Black front panel above a robot's lidar slot. Datum: floor, and the middle of the base; the front is −y.

- It fills an opening in a cover formed from 4 mm sheet, whose wall is 3 mm on average: 298 wide, from the slot's top edge at z = 239 up to z = 284, with upper corners of 32 mm radius.
- It must lie flush. The cover's outside follows |x/a|ⁿ + |y/b|ⁿ = 1, with a = 202, b = 217, n = 4.4 at z = 240, and a = 195, b = 210, n = 3.9 at z = 287.
- The slot's upper side should look finished from outside, without blocking the lidar, whose housing begins at y = −183.
- A deck's edge lies at y = −190, from z = 243 up.
- Knocks and cleaning only; indoors. 150 a year.

The panel has to match a surface curved both ways and grip a cover from behind. At 150 a year that favours sintered nylon over a mould. It is smoothed and painted black.

The visible face is 4.5 mm thick and stands 0.3 mm inside the opening's edge. Round the sides and top runs a 2 mm flange, set 4.1 mm below the outside. It reaches 6 mm behind the cover, which leaves 1.1 mm for glue where the wall is 3 mm.

The panel doesn't take its depth from the back of the cover, because the formed wall varies. With the flange only 3.1 mm below the outside, a wall 0.5 mm thicker or thinner than 3 mm would leave the face 0.5 mm too deep or standing out as much. At 4.1 mm the flange clears even the full 4 mm sheet, by 0.1 mm, and the face is thick enough to meet it. Cover and panel are glued face down in one cradle, which sets them flush, with a glue that fills the gap.

Along the lower edge a 2.5 mm shelf runs inward to y = −196, about 21 mm back from the outside in the middle, of which 16.5 mm lies behind the 4.5 mm face. It hides the raw inside of the cover. It lies wholly above z = 239, so the slot keeps its height, and it ends 13 mm ahead of the lidar and 6 mm ahead of the deck.

CAD program (CadQuery, mm):

```python
"""Upper fascia."""

import math
from itertools import accumulate
import cadquery as cq

FORM_SHEET = 4  # the cover's sheet; its formed wall is 3 on average, and glue fills the rest
THIN = 2  # bands, rings and trim
SKIN = 2.5  # moulded and sintered shells
GLUE = 0.1
SEAM = 0.3  # play at a cover's edge
BASE = ((80, 206, 220, 4.6), (170, 204, 218.5, 4.6), (240, 202, 217, 4.4), (287, 195, 210, 3.9), (330, 186, 196, 2.8), (360, 178, 181, 2.2), (381, 169, 169, 2), (420, 152, 152, 2))
SLOT_TOP = 239
FASCIA_W, FASCIA_LOW, FASCIA_TOP, FASCIA_R = 298, 122, 284, 32
LAP = 6  # a bonded flange behind a cover's edge
SHELF_Y = -196  # the fascia lines the slot this far in
FAR = 300  # longer than any cover is deep


def row_at(rows, z):
    """Half width, half depth and fullness at a height, on curves through the rows that never overshoot them."""
    k = min(max(sum(row[0] <= z for row in rows) - 1, 0), len(rows) - 2)
    rates = [[(v - u) / (b[0] - a[0]) for u, v in zip(a, b)] for a, b in zip(rows, rows[1:])]
    slopes = [[2 * p * q / (p + q) if p * q > 0 else 0 for p, q in zip(rates[max(i - 1, 0)], rates[min(i, len(rates) - 1)])] for i in (k, k + 1)]
    h = rows[k + 1][0] - rows[k][0]
    t = (z - rows[k][0]) / h
    return [(1 + 2 * t) * (1 - t) ** 2 * a + t * (1 - t) ** 2 * h * p + t * t * (3 - 2 * t) * b + t * t * (t - 1) * h * q for a, b, p, q in zip(rows[k], rows[k + 1], *slopes)][1:]


def on_skin(rows, z, angle, inset=0):
    """The point at height z and at an angle round the section, inset below the skin."""

    def point(height, turn):
        a, b, n = row_at(rows, height)
        c, s = math.cos(math.radians(turn)), math.sin(math.radians(turn))
        reach = (abs(c) ** n + abs(s) ** n) ** (-1 / n)
        return cq.Vector(a * c * reach, b * s * reach, height)

    level = z
    for _ in range(4):
        normal = (point(level, angle + 0.1) - point(level, angle - 0.1)).cross(point(level + 1, angle) - point(level - 1, angle)).normalized()
        level = z + inset * normal.z
    return point(level, angle) - normal * inset


def skin(rows, low, high, inset=0, step=16):
    """The solid within a cover's skin from low to high, lofted through even sections; with inset, what lies that far below the skin."""
    heights = [low + (high - low) * k / 200 for k in range(201)]
    outline = [(z, *row_at(rows, z)[:2]) for z in heights]
    run = [0, *accumulate(math.dist(a, b) for a, b in zip(outline, outline[1:]))]
    count, sections = max(math.ceil(run[-1] / step), 4), []
    for i in range(count + 1):
        z = min(zip(run, heights), key=lambda pair: abs(pair[0] - run[-1] * i / count))[1]
        quarter = [on_skin(rows, z, 90 - 9 * k, inset) for k in range(11)]
        half = quarter + [cq.Vector(p.x, -p.y, z) for p in quarter[-2::-1]]
        ring = half + [cq.Vector(-p.x, p.y, z) for p in half[-2:0:-1]]
        edge = cq.Edge.makeSpline(ring, periodic=True, parameters=list(range(41)))
        sections.append(cq.Wire.assembleEdges([edge]))
    return cq.Workplane(obj=cq.Solid.makeLoft(sections))


def layer(rows, low, high, outer, inner):
    """What lies between two depths below a skin."""
    return skin(rows, low, high, outer).cut(skin(rows, low - 1, high + 1, inner))


def fascia_prism(grow):
    """The fascia's outline, carried back into the base."""
    return (
        cq.Workplane("XY")
        .box(FASCIA_W + 2 * grow, 100, FASCIA_TOP - FASCIA_LOW + 2 * grow)
        .edges("|Y")
        .fillet(FASCIA_R + grow)
        .translate((0, -200, (FASCIA_LOW + FASCIA_TOP) / 2))
    )


low = SLOT_TOP
high = FASCIA_TOP + 2 * LAP

shelf = (
    cq.Workplane("XY")
    .box(FASCIA_W - 2, FAR + SHELF_Y, SKIN, centered=(True, False, False))
    .translate((0, -FAR, SLOT_TOP))
)

panel = (
    layer(BASE, low, high, FORM_SHEET + GLUE, FORM_SHEET + GLUE + THIN)
    .intersect(fascia_prism(LAP))
    .cut(fascia_prism(-LAP))
    .union(layer(BASE, low, high, 0, FORM_SHEET + 0.5).intersect(fascia_prism(-SEAM)))
    .union(skin(BASE, low - 2, high + 2, THIN).intersect(shelf))
)

result = panel
```
